- Cantilever from a central hub to a ring that carries upright tube columns.
- Datum: hub axis and the arm's lower edge.
- Hub: tube of radius 60.3 between two discs, at heights 0 and 360. M6 screws come through both discs at radius 75. Weld beads fill the corners between tube and discs, up to 7 mm.
- Ring segments 30 thick lie on both sides, level with the lower edge, from radius 385 to 580, with 13 mm between them.
- Straps under the ring: M6 screws from below at radii 408 and 557. Other fittings hang from M6 screws at 180 and 290.
- From radius 400 outward nothing may stand higher than 70.
- Load: two columns with four waiting carriers, 500 N at radius 480.
- 192 a year.

The gap between the segments allows 13 mm, so the arm is 12.7 mm aluminium plate on edge, laser-cut and powder coated. Every fixing goes into its edges as a tapped M6 hole, five below and one above, so no brackets are needed.

At the hub it is the full 360 high, which spreads the root moment over two screws far apart. It tapers to 30 at radius 420 and stays level with the segments from there. At that knee the load gives 500 N × 60 mm = 30 N m, or 16 N/mm².

A triangular window removes the lightly loaded middle and leaves a 40 mm rail along the bottom, deeper than the 22 mm drillings. The two inner corners are cut back 8 mm for the weld beads.

CAD program (build123d, mm):

```python
"""Spider arm, lying flat: x is the radius from the hub's axis, y the height above the lower edge, z the thickness from one face."""

import math
from build123d import *

PLACES = 16
STEP = 360 / PLACES
PITCH_R = 480
COARSE = {3: 0.5, 4: 0.7, 5: 0.8, 6: 1, 8: 1.25, 10: 1.5, 12: 1.75, 14: 2}
RING_T, RING_R = 30, (385, 580)
ARM_T, ARM_H, ARM_IN, ARM_SHOULDER, ARM_KNEE = 12.7, 360, 61, 85, 420
ARM_WINDOW, ARM_FILLET = [(100, 40), (345, 40), (100, 282)], 6
ARM_HUB_R, ARM_FITTING_R = 75, (180, 290)
ARM_TAP, ARM_DRILL = 18, 22
HUB_LIP = 8
MOUNT_HOLES = [(x, side * y) for x, y in ((-76, 60), (70, 90)) for side in (-1, 1)]
HIGH = (Align.CENTER, Align.CENTER, Align.MAX)


def polar(r, angle):
    return r * math.cos(math.radians(angle)), r * math.sin(math.radians(angle))


def seam_point(x, y):
    """A point in a column's frame, as seen from the seam on its side."""
    r, angle = math.hypot(PITCH_R + x, y), math.degrees(math.atan2(abs(y), PITCH_R + x))
    return polar(r, STEP / 2 - angle)


STRAP_HOLES = [seam_point(x, y) for x, y in MOUNT_HOLES[1::2]]


def bore_holes(plane, points, d, depth):
    """Flat-bottomed holes that go into the piece from a plane."""
    with Locations(plane), Locations(*points):
        Cylinder(d / 2, depth, align=HIGH, mode=Mode.SUBTRACT)


def tapped(plane, points, m, depth, drill):
    bore_holes(plane, points, m, depth)
    bore_holes(plane, points, m - COARSE[m], drill)


def shape(corners, holes=(), radius=0):
    """A polygon with round holes (x, y, d)."""
    area = sum(a[0] * b[1] - a[1] * b[0] for a, b in zip(corners, corners[1:] + corners[:1]))
    with BuildSketch() as face:
        Polygon(*(corners if area > 0 else corners[::-1]), align=None)
        if radius:
            fillet(face.vertices(), radius)
        for x, y, d in holes:
            with Locations((x, y)):
                Circle(d / 2, mode=Mode.SUBTRACT)
    return face.sketch


def edge_plane(y, t, way):
    """The middle of a plate's level edge, looking out along way."""
    return Plane((0, y, t / 2), x_dir=(1, 0, 0), z_dir=(0, way, 0))


ARM_HOLES = [ARM_HUB_R, *ARM_FITTING_R, *(r for r, _ in STRAP_HOLES)]


def arm_outline():
    """The inner corners are cut back for the hub's weld beads."""
    c = HUB_LIP
    with BuildSketch() as arm:
        Polygon((ARM_IN + c, 0), (RING_R[1], 0), (RING_R[1], RING_T), (ARM_KNEE, RING_T), (ARM_SHOULDER, ARM_H), (ARM_IN + c, ARM_H), (ARM_IN, ARM_H - c), (ARM_IN, c), align=None)
        add(shape(ARM_WINDOW, radius=ARM_FILLET), mode=Mode.SUBTRACT)
    return arm.sketch


with BuildPart() as arm:
    extrude(arm_outline(), amount=ARM_T)
    tapped(edge_plane(0, ARM_T, -1), [(r, 0) for r in ARM_HOLES], 6, ARM_TAP, ARM_DRILL)
    tapped(edge_plane(ARM_H, ARM_T, 1), [(ARM_HUB_R, 0)], 6, ARM_TAP, ARM_DRILL)

result = arm.part
```
